- Job: line the sides of a recess in the front of a glue robot's base, and carry the panel at its back.
- Datum: middle of the recess; depth from the rear face of the shell's front wall; height from the shell's underside.
- Shell: 1.5 mm DC01 steel, powder coated later. Its opening is 326 wide and 49 high. From the opening's top edge a lip of the shell, 323 wide and 1.5 thick, runs back to 11.8 deep and roofs the recess. Under the recess the floor is cut away to 13.5 deep, and the panel goes in from below. Beside the opening, the bend at the wall's foot reaches 3 high. The wall's rear face is free for 40 mm on each side.
- Panel: 322.6 wide, 1.5 thick, front face 12 deep, from 2 to 58 high. Its M3 screws are at -143, 0 and 143, 16 high.
- Through the panel: a snap-in switch, 24 x 18, at -118, 29 high; a socket with a 32 x 12.6 flange behind the panel at 108, 28 high.
- Switch and plug are pushed by hand. Indoors, with glue drips.
- 300 a year.

The frame has to turn an opening in thin sheet into a box with a firm back, and it will be coated together with the shell. The same 1.5 mm DC01, laser-cut and folded, welds to it readily.

Four bends give a shallow tray. Its sides stand 326 apart, flush with the opening. Its back starts 13.5 deep, so the panel lies flat on it. At each end a 16 mm flange turns outward against the wall for spot welds, which leave no screw heads in front.

The lower edge starts 3 high, above the shell's bend, and the upper edge ends level with the panel at 58.

A 1.5 mm sheet would hold only three turns of an M3 thread, so the back has 4.2 mm holes for clinch nuts. Two windows of 36 x 26 let the switch's catches and the socket's flange pass; the panel alone needs the exact cut-outs.

The part in build123d (millimetres):

```python
"""Recess frame. Welded behind the front wall, it lines the recess and carries the front panel.

Drawn in the robot's frame: y runs inward, with the rear face of the front wall at y = 3; z runs up, with the shell's underside at z = 22.
"""

from build123d import *

SHEET, BEND_R = 1.5, 1.5
KNEE = SHEET + BEND_R
CLINCH = {3: (4.2, 6.3, 1.5), 4: (5.4, 7.9, 2.0)}   # shank, body, height
UP = (0, 0, 1)
FRONT = (0, -1, 0)
BACK = (0, 1, 0)


def grid(xs, ys, zs):
    return [(x, y, z) for x in xs for y in ys for z in zs]


def row(count, pitch, middle=0):
    return [middle + (k - (count - 1) / 2) * pitch for k in range(count)]


def level(points, x=None, y=None, z=None):
    """The same pattern on another face."""
    return [tuple(old if new is None else new for old, new in zip(p, (x, y, z))) for p in points]


FLOOR_Z = 22
SHELL_FRONT = 1.5
RECESS_X = 163
PANEL_Y = 15
PANEL_Z = (24, 80)
PANEL_SCREWS = grid(row(3, 143), [PANEL_Y], [38])
MAINS_SWITCH, PENDANT_PORT = (-118, PANEL_Y, 51), (108, PANEL_Y, 50)


def facing(way, points, frame=Location()):
    """Places at the points, with z along the way."""
    return [frame * Plane(origin=p, z_dir=way).location for p in points]


def drill(way, points, d, depth):
    """Holes into the face that looks along the way."""
    with Locations(*facing(way, points)):
        Cylinder(d / 2, depth, align=(Align.CENTER, Align.CENTER, Align.MAX), mode=Mode.SUBTRACT)


def outline(corners, plane=Plane.XY):
    """A closed sketch through (u, v) or (u, v, radius)."""
    with BuildSketch(plane) as sketch:
        with BuildLine():
            Polyline(*(c[:2] for c in corners), close=True)
        make_face()
        for u, v, radius in (c for c in corners if len(c) == 3):
            fillet(sketch.vertices().sort_by_distance((u, v, 0))[0], radius)
    return sketch.sketch


def window(u, v, width, height, radius, plane=Plane.XY):
    with BuildSketch(plane) as sketch:
        with Locations((u, v)):
            RectangleRounded(width, height, radius) if 2 * radius < min(width, height) else SlotOverall(max(width, height), 2 * radius, rotation=90 * (height > width))
    return sketch.sketch


def prism(sketch, way, length, mode=Mode.ADD):
    extrude(sketch, amount=length, dir=way, mode=mode)


def across_y(y):
    """A sketch plane with x to the right and z up."""
    return Plane.XZ.offset(-y)


def bent(corners, plane):
    """The section of a folded sheet whose outer corners, (u, v) or (u, v, inside radius), turn clockwise; a negative radius turns the other way."""
    points = [Vector(c[:2]) for c in corners]
    normals = [(b - a).normalized().cross(Vector(UP)) for a, b in zip(points, points[1:])]
    inner = [p + (m + n) * (SHEET / (1 + m.dot(n))) for p, m, n in zip(points, [normals[0], *normals], [*normals, normals[-1]])]
    radii = [None, *(c[2] if len(c) == 3 else BEND_R for c in corners[1:-1]), None]
    side = lambda line, sign: [(p.X, p.Y, *([abs(r) + SHEET * (r * sign > 0)] if r else [])) for p, r in zip(line, radii)]
    return outline(side(points, 1) + side(inner, -1)[::-1], plane)


y0, y1, x = SHELL_FRONT + 2 * SHEET, PANEL_Y + 2 * SHEET, RECESS_X + SHEET
half = [(-x - 16, y0), (-x, y0, -BEND_R), (-x, y1)]
with BuildPart() as recess:
    prism(bent(half + [(-u, v, *r) for u, v, *r in half[::-1]], Plane.XY.offset(FLOOR_Z + KNEE)), UP, PANEL_Z[1] - FLOOR_Z - KNEE)
    drill(BACK, level(PANEL_SCREWS, y=y1), CLINCH[3][0], SHEET)
    for u, _, v in (MAINS_SWITCH, PENDANT_PORT):
        prism(window(u, v, 36, 26, 3, across_y(y1)), FRONT, SHEET, Mode.SUBTRACT)

result = recess.part
```
